Pulling the main battery plug is how this drone is made safe, so the fixed half of the plug needs a firm place on a landing leg.

- Leg: smooth tube, 20 mm across, not to be drilled. The datum is its axis.
- Plug: a block 20 mm thick, 44 mm wide and 30 mm long in the direction of mating, with square ends and the edges along that direction rounded to 2 mm. Leads leave at the rear.
- The plug sits on the inboard side and mates horizontally, at right angles to the leg, with its width along the leg.
- The battery limits the room inboard to 55 mm from the leg's axis.
- Unplugging takes up to 100 N by hand.
- The plug must be replaceable without cutting its leads.
- Rain, spray, vibration, 3 g landings.

One to each aircraft, 4,000 a year.

A pull of 100 N on a plug beside the leg tries to turn the holder round it: with the plug's centre 24 mm from the axis, that is 2.4 N m. Two clamp rings 42 mm apart share it and keep the plug from tilting. Each is 10 mm wide, slit, and drawn shut by an M3 screw on the outboard side, so the leg needs no hole.

The plug lies in a cradle with walls of 2.3 to 2.7 mm that wraps 28 of its 30 mm. The cradle is slit on its inboard side, and one M3 screw clamps the plug. Slackening it lets the plug slide out with its leads on. The whole part reaches 45 mm inboard, clear of the battery.

Along a cradle with open ends, only friction would hold the plug against the 100 N. With a coefficient of 0.2 on two faces that takes 100 / (2 x 0.2) = 250 N from the screw at all times, and nylon creeps, so in time the plug could be pulled out. The cradle therefore runs on 1 mm past the plug at the mating end and closes there in a lip 1 mm thick that reaches 1 mm over the plug's edge. The lip is some 120 mm long, so the pull shears it with 100 / (120 x 1) = 0.8 MPa, which is little for this nylon. The seat is drafted from the rear only, as its core can't leave past the lip. The slit runs on through the lip, or the screw couldn't draw that end shut. The lip costs the two halves of the plug at most 1 mm of engagement, and the plug still slides out to the rear. Plugging in pushes it that way too, and there only friction holds it, lip or no lip: the user's manual must say to back the plug from behind with the other hand until the two halves are fully home.

PA6-GF30 insulates, doesn't rust, and bends enough to clamp. The part is moulded with its parting through the leg's axis and one slide for each ring. The cradle's screw hole is drilled afterwards.

The model, in CadQuery:

```python
"""Plug holder."""

import math
import cadquery as cq

RIB_DRAFT = 0.55
CLEAR = {3: 3.4, 4: 4.5}
NUT_FLATS = 5.5
LEG_D = 20
CLAMP_R, SLIT = 13, 1.5
EAR_X, EAR_R, EAR_HALF, EAR_SEAT = 14.5, 4.5, 9, 5.6
HOSE_CLIP_W = 10
HOLDER_RINGS, CRADLE_WALL, MAIN_PLUG = (0, 42), 2.8, (20, 44, 30)  # a QS10 plug
CRADLE_LIP = 1  # its thickness, and its reach over the plug's edge; it takes the pull of unplugging


def lean(depth, angle):
    """How far a face at that angle moves sideways over a depth."""
    return depth * math.tan(math.radians(angle))


PLUG_AT = (-CLAMP_R - 1 - MAIN_PLUG[0] / 2, 0, sum(HOLDER_RINGS) / 2)
CRADLE_SCREW_X = PLUG_AT[0] - MAIN_PLUG[0] / 2 - CRADLE_WALL - 3.8


def oblong(x0, x1, z0, z1, y=0, radius=0):
    """An upright rectangle at y, its corners rounded."""
    sketch = cq.Sketch().rect(x1 - x0, z1 - z0)
    if radius:
        sketch = sketch.vertices().fillet(radius)
    return cq.Workplane("XZ", origin=((x0 + x1) / 2, y, (z0 + z1) / 2)).placeSketch(sketch)


def seat(y, grow=0):
    """The plug's outline at y, moved outward by grow."""
    x, _, z = PLUG_AT
    half_x, half_z = MAIN_PLUG[0] / 2 + grow, MAIN_PLUG[1] / 2 + grow
    return oblong(x - half_x, x + half_x, z - half_z, z + half_z, y, 2 + grow)


def plug_holder_blank():
    """Two clamp rings, and inboard of them a slit cradle that clamps the main plug. The cradle's screw hole is drilled afterwards."""
    x, _, z = PLUG_AT
    long = MAIN_PLUG[2]
    bottom = HOLDER_RINGS[0] - HOSE_CLIP_W
    height = HOLDER_RINGS[1] + HOSE_CLIP_W - bottom

    holder = seat(0, CRADLE_WALL).extrude(long / 2 + CRADLE_LIP, taper=1)  # the plug mates toward -y, where the lip is
    holder = holder.union(seat(0, CRADLE_WALL).extrude(2 - long / 2, taper=1))
    for ring in HOLDER_RINGS:
        holder = holder.union(
            cq.Workplane("XY", origin=(0, 0, ring - HOSE_CLIP_W / 2)).circle(CLAMP_R).extrude(HOSE_CLIP_W)
        )
    for way in (1, -1):
        lug = oblong(CRADLE_SCREW_X - 4, x, z - EAR_SEAT, z + EAR_SEAT, radius=1)
        holder = holder.union(lug.extrude(way * 7, taper=RIB_DRAFT))

    # Round ears across the slit, along y: the screw's head sinks in on one side, the nut on the other.
    for ring in HOLDER_RINGS:
        for way in (1, -1):
            ear = cq.Workplane("XZ", origin=(EAR_X, 0, ring)).circle(EAR_R).extrude(way * EAR_HALF, taper=1.5)
            holder = holder.union(ear)

    # The leg's seat, and the slit that the ears draw shut.
    holder = holder.cut(cq.Workplane("XY", origin=(0, 0, bottom)).circle(LEG_D / 2).extrude(height))
    holder = holder.cut(
        cq.Workplane("XY", origin=(0, 0, bottom)).center(12.5, 0).rect(25, SLIT).extrude(height)
    )

    # A chamfer on the mouth of a leg's seat.
    for ring, way in zip(HOLDER_RINGS, (1, -1)):
        mouth = cq.Workplane("XY", origin=(0, 0, ring - way * HOSE_CLIP_W / 2))
        holder = holder.cut(mouth.circle((LEG_D + 1) / 2).extrude(way * 1.5, taper=30))

    sink = 8
    nut_flats = NUT_FLATS + 0.2 + 2 * lean(sink, 1)
    for ring in HOLDER_RINGS:
        screw = cq.Workplane("XZ", origin=(EAR_X, EAR_SEAT, ring)).circle(CLEAR[3] / 2).extrude(2 * EAR_SEAT)
        head = (
            cq.Workplane("XZ", origin=(EAR_X, -EAR_SEAT - sink, ring))
            .circle(3 + lean(sink, 1))
            .extrude(-sink, taper=1)
        )
        nut = (
            cq.Workplane("XZ", origin=(EAR_X, EAR_SEAT + sink, ring))
            .transformed(rotate=(0, 0, 30))
            .polygon(6, nut_flats / math.cos(math.radians(30)))
            .extrude(sink, taper=1)
        )
        holder = holder.cut(screw).cut(head).cut(nut)

    core = seat(long / 2, lean(long, RIB_DRAFT)).extrude(long, taper=RIB_DRAFT)  # its core draws to the rear
    holder = holder.cut(core)
    depth = CRADLE_LIP + 2
    opening = seat(1 - long / 2 - depth, lean(depth, 1) - CRADLE_LIP).extrude(-depth, taper=1)
    holder = holder.cut(opening)

    depth = long / 2 + CRADLE_LIP + 1
    grow = lean(depth, 1)
    for way in (1, -1):
        slit = oblong(
            CRADLE_SCREW_X - 5 - grow, x + grow, z - SLIT / 2 - grow, z + SLIT / 2 + grow, way * depth
        )
        holder = holder.cut(slit.extrude(way * depth, taper=1))
    return holder


screw_hole = (
    cq.Workplane("XY", origin=(CRADLE_SCREW_X, 0, PLUG_AT[2] - EAR_SEAT))
    .circle(CLEAR[3] / 2)
    .extrude(2 * EAR_SEAT)
)

result = plug_holder_blank().cut(screw_hole)
```
